- Covers the side of a robot's forearm where two motor cables wind and unwind as the wrist bends ±130°.
- Datum: the bend axis on the cover's seat; x runs back along the forearm, y across.
- Seat: long oval with 52 mm end radii, centres at x = 0 and 275; the opening inside has 43 mm radii. A gasket lies under the cover, squeezed to 0.8 mm.
- M4 threads: (−47.5, 0), (322.5, 0), and y = ±47.5 at x = 5, 140 and 275.
- The thicker cable is 5 mm. Its turns reach 39.7 mm from the axis and stand 5 mm proud of the seat. They must not be pinched.
- The wrist works in tight fixtures: at most 15 mm high, screws included.
- IP54, knocks from learners. 300 each year.

The cables set the inside. On the 0.8 mm gasket, a room 4.5 mm deep with 40 mm end radii clears them by 0.3 mm each way, so they can move without being pinched. With a 3.5 mm skin against knocks, the cover is 8 mm high.

That leaves a rim 12 mm wide, and its outer 9 mm press the gasket. The M4 heads sit in notches open to the outside, on a 3 mm floor. The notches keep 3.5 mm of wall to the cable room, and none of these heads stands above the cover.

A flat sheet couldn't give the depth, and a pressed one would need a tool. At 300 a year it is milled from aluminium plate: first the outside, then the room. The outer edge is rounded 5 mm, so it slides off a fixture instead of catching. A small tapped vent goes through the skin at x = 305. The head of its M5 screw stands 5 mm above the cover, 13.8 mm from the seat. This screw is 6 mm long in a 3.5 mm skin: its end sticks 2.5 mm into the room. Nearer the bend axis, at x = 55, it would stand close to the thicker cable on its way to the turns, and could chafe it. The window in the forearm that both cables come through ends at x = 300, so behind it no cable passes under the screw.

The part in CadQuery (millimetres):

```python
"""Cable cover. Z = 0 is its underside, 0.8 above the seat."""

import cadquery as cq

CLEARANCE = 4.5
COUNTERBORE = 8

CHEEK_R = 52
CHEEK_L = 275
HEIGHT, EDGE_R = 8, 5
COVER_ROOM_R = 40
COVER_SKIN = 3.5
GRIP = 3
NOTCH_L = 8
END_SCREWS = [(-47.5, 0), (CHEEK_L + 47.5, 0)]
SIDE_SCREWS = [(x, y) for x in (5, 140, CHEEK_L) for y in (-47.5, 47.5)]
VENT_SCREW = (305, 0)  # its end sticks into the room, so it lies behind the cables' window, which ends at x = 300
VENT_D = 5


def stadium(radius, height):
    return (
        cq.Workplane("XY")
        .center(CHEEK_L / 2, 0)
        .slot2D(CHEEK_L + 2 * radius, 2 * radius)
        .extrude(height)
    )


def wrist_cover_notches():
    """Slots that run from the screws' heads out through the rim."""
    out = NOTCH_L / 2
    ends = [(-47.5 - out, 0), (CHEEK_L + 47.5 + out, 0)]
    sides = [(x, y + (out if y > 0 else -out)) for x, y in SIDE_SCREWS]
    seat = cq.Workplane("XY", origin=(0, 0, GRIP))
    length = NOTCH_L + COUNTERBORE
    along_x = seat.pushPoints(ends).slot2D(length, COUNTERBORE).extrude(HEIGHT)
    along_y = seat.pushPoints(sides).slot2D(length, COUNTERBORE, 90).extrude(HEIGHT)
    return along_x.union(along_y)


def wrist_cover():
    screw_holes = (
        cq.Workplane("XY", origin=(0, 0, -1))
        .pushPoints(END_SCREWS + SIDE_SCREWS)
        .circle(CLEARANCE / 2)
        .extrude(GRIP + 2)
    )
    vent_hole = (
        cq.Workplane("XY")
        .pushPoints([VENT_SCREW])
        .circle(VENT_D / 2)
        .extrude(HEIGHT + 1)
    )
    return (
        stadium(CHEEK_R, HEIGHT)
        .faces(">Z")
        .edges()
        .fillet(EDGE_R)
        .cut(stadium(COVER_ROOM_R, HEIGHT - COVER_SKIN))
        .cut(wrist_cover_notches())
        .cut(screw_holes)
        .cut(vent_hole)
    )


result = wrist_cover()
```
